- Two flat lift arms on a sewer crawler must stay parallel and swing as one. This piece ties them together near their rear pivot.
- Datum: the arms' pivot axis, lift folded. The tie sits 26 mm ahead of it and 9 mm below.
- The arms' inner faces are 81 mm apart. Each arm is 4.76 mm thick and has a 5.5 mm hole there for an M5 screw.
- Motion: it swings up 52 degrees with the arms. The pivot block fills a radius of 20 mm round the axis and must not be touched.
- Load: the 500 N actuator pushes 10 mm off the middle, so the arms share it as about 310 and 190 N.
- Wet, with grit and sewage.
- 150 needed a year.

What counts here is length: the bar sets the 81 mm between the arms, and its faced ends hold them square. The load is small, so a plain round bar does.

I take 303 stainless, which resists sewage and taps cleanly, as bright bar of 11.112 mm. The outside stays as drawn; only the ends are faced, chamfered 0.4 mm and tapped M5, 9 mm deep.

The bar's centre runs on a radius of √(26² + 9²) = 27.5 mm round the pivot. Its own 5.6 mm leaves about 2 mm to the pivot block through the whole swing. Round an M5 thread it still has 3 mm of wall. Between the arm's 5.5 mm hole and the chamfer that leaves a ring 2.4 mm wide, enough for the arm to seat on.

The model, in FreeCAD:

```python
"""Tie bar. Its origin is the middle of the bar, not the arms' pivot axis; z runs along the bar, from arm to arm."""

import FreeCAD as App
import Part
from FreeCAD import Vector

SIDES = (1, -1)
PITCH = {1.6: 0.35, 2: 0.4, 2.5: 0.45, 3: 0.5, 4: 0.7, 5: 0.8, 6: 1, 8: 1.25}  # ISO 261 coarse
ARM_X = 40.5
TIE_BAR_D = 11.112  # stock bright bar


def bored(shape, places, d, depth):
    """Bores holes at places, each a point and the way out of the material."""
    return shape.cut([Part.makeCylinder(d / 2, depth, point, -way) for point, way in places])


def tapped(shape, places, d, depth, pitch=None):
    """Blind threads; the core hole runs two pitches further."""
    pitch = pitch or PITCH[d]
    shape = bored(shape, places, d, depth)
    return bored(shape, places, round(d - pitch + 0.001, 1 if d > 3 else 2), depth + 2 * pitch)


rod = Part.makeCylinder(TIE_BAR_D / 2, 2 * ARM_X, Vector(0, 0, -ARM_X))
rod = rod.makeChamfer(0.4, [e for e in rod.Edges if isinstance(e.Curve, Part.Circle)])
rod = tapped(rod, [(Vector(0, 0, s * ARM_X), Vector(0, 0, s)) for s in SIDES], 5, 9)

result = rod
Part.show(result)
```
